The battery's negative line runs through a contactor and then a measuring shunt. This part joins the two. It carries up to 100 A continuously, and 6 kA in a short until the breaker opens.

Datum is the axis of the contactor's M5 tapped hole, at the top of its terminal. The terminal is 13 mm wide and ends 8 mm ahead of the axis; the contactor's housing rises 10 mm behind it. The shunt's hole, 5.5 mm, lies 28 mm ahead. Its end block is 18 mm wide, starts at 20 mm, and has its underside 3 mm above the datum.

Both joints are bolted from above with M5. No tool gets underneath, where the floor is 14 mm below. An earthed wall stands 18 mm to one side of the centreline. The contactor's other pole has its bar 20 mm to the other side, at a different voltage when the contactor is open. One per unit, 2,000 a year.

Terminal and shunt differ in level by 3 mm, so a flat 3 mm bar fills the step without a bend. It is laser-cut from copper sheet, which needs no die at 2,000 a year, then deburred and tinned to keep the joints from tarnishing.

The bar is as wide as the shunt's block, 18 mm. That gives 100 A / 54 mm² = 1.9 A/mm², and 100 / 34.8 = 2.9 A/mm² beside the larger hole. It also leaves 9 mm to the wall and 11 mm to the other pole's bar.

The two holes differ. At the contactor, a 5.5 mm hole lets the screw pass into the tapped terminal. At the shunt, a 6.4 mm hole takes a pressed-in M5 nut, because nobody can hold a loose one under the bar.

Each end runs 8 mm past its hole. That makes 16 mm of overlap at both joints and keeps the rear end 2 mm off the contactor's housing.

CAD program (CadQuery, mm):

```python
"""Link bar. The brief's datum lies at (-202, 102, 0); ahead is +y and up is +z."""

import cadquery as cq

SIDES = (1, -1)
CLEAR = {2.2: 2.4, 2.5: 2.7, 3: 3.3, 4: 4.3, 5: 5.5}
CLINCH_D = 6.4
BAR_T = 3
BAR_W = 18
BAR_END = 8
BAR_R = 1.5
LINK_X = -202
SHUNT_Y = 158
SHUNT_HOLES = 56
SHUNT_BOLTS = [(LINK_X, SHUNT_Y + s * SHUNT_HOLES / 2) for s in SIDES]
CONTACTOR_POLE = 14
CONTACTOR_REACH = 44
CONTACTOR_AT = (LINK_X + CONTACTOR_POLE, 58)
CONTACTOR_BOLTS = [(CONTACTOR_AT[0] + s * CONTACTOR_POLE, CONTACTOR_AT[1] + CONTACTOR_REACH) for s in SIDES]

y0 = CONTACTOR_BOLTS[1][1] - BAR_END
y1 = SHUNT_BOLTS[1][1] + BAR_END

result = (
    cq.Workplane("XY")
    .center(LINK_X, (y0 + y1) / 2)
    .rect(BAR_W, y1 - y0)
    .extrude(BAR_T)
    .edges("|Z")
    .fillet(BAR_R)
    .faces(">Z")
    .workplane(origin=(0, 0, 0))
    .pushPoints(CONTACTOR_BOLTS[1:])
    .hole(CLEAR[5])
    .pushPoints(SHUNT_BOLTS[1:])
    .hole(CLINCH_D)
)
```
